The pit of a heat treatment furnace runs at up to 580 °C. Its floor lies on a flat steel plate in two courses, each 82.5 mm high including a 2 mm bed of mortar. This part makes up the outer ring of both courses.

Radii from the furnace axis:
- The inner ring of the floor ends at 343 mm.
- A ring wall stands on the floor from 410 to 525 mm. With its heaters it weighs about 300 kg.
- Fibre blanket stands round the wall out to 600 mm, and needs support too.
- Loose insulating fill follows, out to the steel shell at 695 mm.

All joints are 2 mm of mortar. The radial joints of the upper course must not lie over those of the lower. The floor is laid by hand. It has to insulate, and the empty furnace may weigh 2.7 t at most, so mass counts. We build 30 furnaces a year.

Wall and blanket both stand on this ring, so it runs from 345 to 600 mm radius and leaves 2 mm of mortar against the inner ring.

I choose light insulating firebrick of 0.6 g/cm³, shaped from slab. The 32 bricks fill 0.12 m³, and dense brick at 2.0 would add about 170 kg. Strength doesn't call for it: 300 kg on the wall's 338,000 mm² is 0.009 MPa.

Sixteen bricks close a ring, each a wedge of 22.5 degrees. That makes a piece about 255 mm long and 232 mm across its wide end, of some 2.3 kg, which one hand can place.

The brick is 80.5 mm high, so that it comes to 82.5 with its bed. Each side face is set back by 1 mm, half a joint. All bricks are alike, and the upper course is simply turned by half a brick to stagger the joints.

The part in OpenSCAD (millimetres):

```openscad
// Outer floor brick.

$fn = 720;

SHELL_R = 700;
MORTAR = 2;
COURSE = 82.5;
WALL_OUT_R = 525;
FIBRE_T = 25;
BLANKETS = 3;
BLANKET_R = WALL_OUT_R + BLANKETS * FIBRE_T;
FLOOR_RINGS = [115, 345, BLANKET_R];
FLOOR_OUTER = 16;

angle = 360 / FLOOR_OUTER;

module ring(r0, r1) {
    difference() {
        circle(r1);
        circle(r0);
    }
}

// A sector about +x, with half a mortar joint taken off either side.
module wedge(arc) {
    apex = MORTAR / 2 / sin(arc / 2);
    edge = 2 * SHELL_R * [cos(arc / 2), sin(arc / 2)];
    translate([apex, 0])
        polygon([[0, 0], [edge.x, -edge.y], [edge.x, edge.y]]);
}

translate([0, 0, MORTAR])
    linear_extrude(COURSE - MORTAR)
        intersection() {
            ring(FLOOR_RINGS[1], FLOOR_RINGS[2]);
            wedge(angle);
        }
```
